Please draw the front wall of a granulator's feed hopper. The hopper's side walls stand 296 mm apart inside, and the wall is welded between them. Heights are from the hopper's base plate; forward is from the front face of the chamber's throat.

At the base the inner face must be flush with the throat. At the top, 588 mm up, it meets a mouth frame, and there the inner face lies 130 mm forward. A sloping baffle is welded to the inside, starting 568 mm up, and needs an upright face. A hand knob stands on the base plate 51 mm forward; keep 250 mm above it free for the hand. The hopper tips back on a hinge at the rear of its base plate, 252 mm behind the throat's front face. The operator tips it by a handle on this wall, with two M6 screws 117 mm apart and up to 80 N. The handle's screws go in from outside, and the inside is closed after welding. 300 a year.

Two folds take one sheet from the throat to the mouth, so there is no weld across the front. The sheet is DC01, 2 mm thick, which folds easily and welds to the sides. It is 296 mm wide.

From the base the wall rises straight for 356 mm, which leaves more than the 250 mm asked for over the knob. It then leans forward, about 44° from upright, and turns upright again 490 mm up. The last 98 mm are upright and carry the baffle. Both folds have a 2 mm inside radius.

The handle goes near the top of the slope, 17 mm below the upper fold. There it is far from the hinge, and the fold stiffens the sheet against the pull. Nuts cannot be held inside once the hopper is closed, so two 8.75 mm holes take M6 clinch nuts, pressed in before welding. All holes are cut in the flat, before folding.

The model, in OpenSCAD:

```openscad
// Hopper front, in side view: x runs rearward, y up from the top of the base plate, z across the hopper.
// The origin is at the foot of the outer face, 2 forward of the throat's front face.
// TOE, THROAT and NOSE are given as [back from the chamber's front, up from the floor].

$fn = 96;

SIDES = [-1, 1];

CLINCH_HOLE = 8.75;  // M6
CHAMBER_TOP = 710;
FLANGE_T = 12;  // of the hopper
HOPPER_FOOT = CHAMBER_TOP + FLANGE_T;
HOPPER_W = 300;
HOPPER_T = 2;
HOPPER_TOP = 1316;
ROOF_FRAME_T = 6;
EAVES = HOPPER_TOP - ROOF_FRAME_T;
TOE = [76, HOPPER_FOOT];
THROAT = [76, 1078];
NOSE = [-54, 1212];
HANDLE_PITCH = 117;
HOPPER_FRONT = [for (p = [[NOSE[0], EAVES], NOSE, THROAT, TOE]) p - TOE];

function heading(a, b) = atan2(b[1] - a[1], b[0] - a[0]);

function left_of(angle) = [-sin(angle), cos(angle)];

// Arc of the bend at b, on the line that runs to the left of a-b-c.
function bend(a, b, c, by, thickness, radius) =
    let (
        before = heading(a, b),
        turn = heading(b, c) - before,
        way = sign(turn),
        face_r = way > 0 ? radius + thickness : radius,
        centre = b + way * face_r / cos(turn / 2) * left_of(before + turn / 2),
        steps = ceil($fn * abs(turn) / 360)
    )
    [for (i = [0 : steps])
        centre - (way * face_r - by) * left_of(before + turn * i / steps)];

// The line that runs to the left of the given one, with its bends rounded.
function beside(points, by, thickness, radius) =
    let (last = len(points) - 1)
    concat(
        [points[0] + by * left_of(heading(points[0], points[1]))],
        [for (k = [1 : last - 1])
            each bend(points[k - 1], points[k], points[k + 1], by, thickness, radius)],
        [points[last] + by * left_of(heading(points[last - 1], points[last]))]
    );

// Section of a folded sheet: one face follows the points, and the metal lies to their left.
module folded(points, thickness, radius) {
    face = beside(points, 0, thickness, radius);
    other = beside(points, thickness, thickness, radius);
    polygon(concat(face, [for (i = [len(other) - 1 : -1 : 0]) other[i]]));
}

module handle_holes() {
    translate(THROAT - TOE)
        rotate(heading(THROAT, NOSE))
            for (s = SIDES)
                translate([norm(NOSE - THROAT) - 17, -HOPPER_T / 2, s * HANDLE_PITCH / 2])
                    rotate([90, 0, 0])
                        cylinder(d = CLINCH_HOLE, h = 3 * HOPPER_T, center = true);
}

difference() {
    linear_extrude(HOPPER_W - 2 * HOPPER_T, center = true)
        folded(HOPPER_FRONT, HOPPER_T, HOPPER_T);
    handle_holes();
}
```
